- Must keep water and steam from leaving a heated tank where a push rod passes its wall. No sliding seal is allowed: it would rub for 3,000 km.
- Datum: the wall's wet face, on the rod's axis.
- The rod is 9.8 mm in diameter. Its end moves between 50 and 25 mm from the datum.
- A fixed guide passes the wall with a 20 mm thread. Its head, 26 mm across and 3 mm thick, can clamp a flange 1.6 mm thick against the wall. A groove in the guide lets air in and out.
- The tank's rim is 24.5 mm above the axis and the water 31 mm below it.
- Up to 200 cycles a minute for 5,000 hours, 60 million in all.
- Steam and splashes up to 100 °C.
- One per bath, 1,000 baths a year.

With sliding ruled out, the seal has to be fixed to both wall and rod and fold between them. EPDM stays elastic in hot water and steam. It also stretches enough to come off a one-piece core: the 13 mm roots must pass over crests of 27 mm.

The bellows is moulded 50 mm long, its longest working length, so the stroke only folds it and never pulls it. Seven flanks share 37.5 mm. At the short end 12.5 mm remains, or 1.8 mm a flank, about twice the thickness of the rubber. The roots clear the rod by 1.6 mm all round.

At the wall, a 2 mm flange goes under the guide's head and is squeezed to 1.6 mm, so it is also the gasket. A short straight collar then clears the head by 0.5 mm. At the other end a cuff 7 mm long has a 9.5 mm bore, which grips the 9.8 mm rod, and a plain 14 mm outside for a clamp.

Sixty million cycles are to be tested.

CAD program (CadQuery, mm):

```python
"""Bellows. Seals the rod's passage with no sliding lip; moulded at its full length, it only folds."""

import cadquery as cq

SEAL = 2
GUIDE_HEAD = 3
GUIDE_THREAD = 20
BELLOWS_L, BELLOWS_FLANKS, CUFF_L = 50, 7, 7


def turned(*profile):
    """A round piece from its (radius, z) outline."""
    return cq.Workplane("XZ").polyline(profile).close().revolve(360, (0, 0, 0), (0, 1, 0))


def bellows_folds(crest, root):
    """From the rim of the guide's head to the last crest."""
    first = SEAL + GUIDE_HEAD + 0.5
    return [(root if k % 2 else crest, first + k * (BELLOWS_L - CUFF_L - first) / BELLOWS_FLANKS) for k in range(BELLOWS_FLANKS)]


BELLOWS_INSIDE = [(GUIDE_THREAD / 2, 0), (GUIDE_THREAD / 2, SEAL), (13.5, SEAL), *bellows_folds(13.5, 6.5), (4.75, BELLOWS_L - CUFF_L + 0.5), (4.75, BELLOWS_L)]

result = turned((15, 0), *bellows_folds(15, 8), (7, BELLOWS_L - CUFF_L), (7, BELLOWS_L), *reversed(BELLOWS_INSIDE))
```
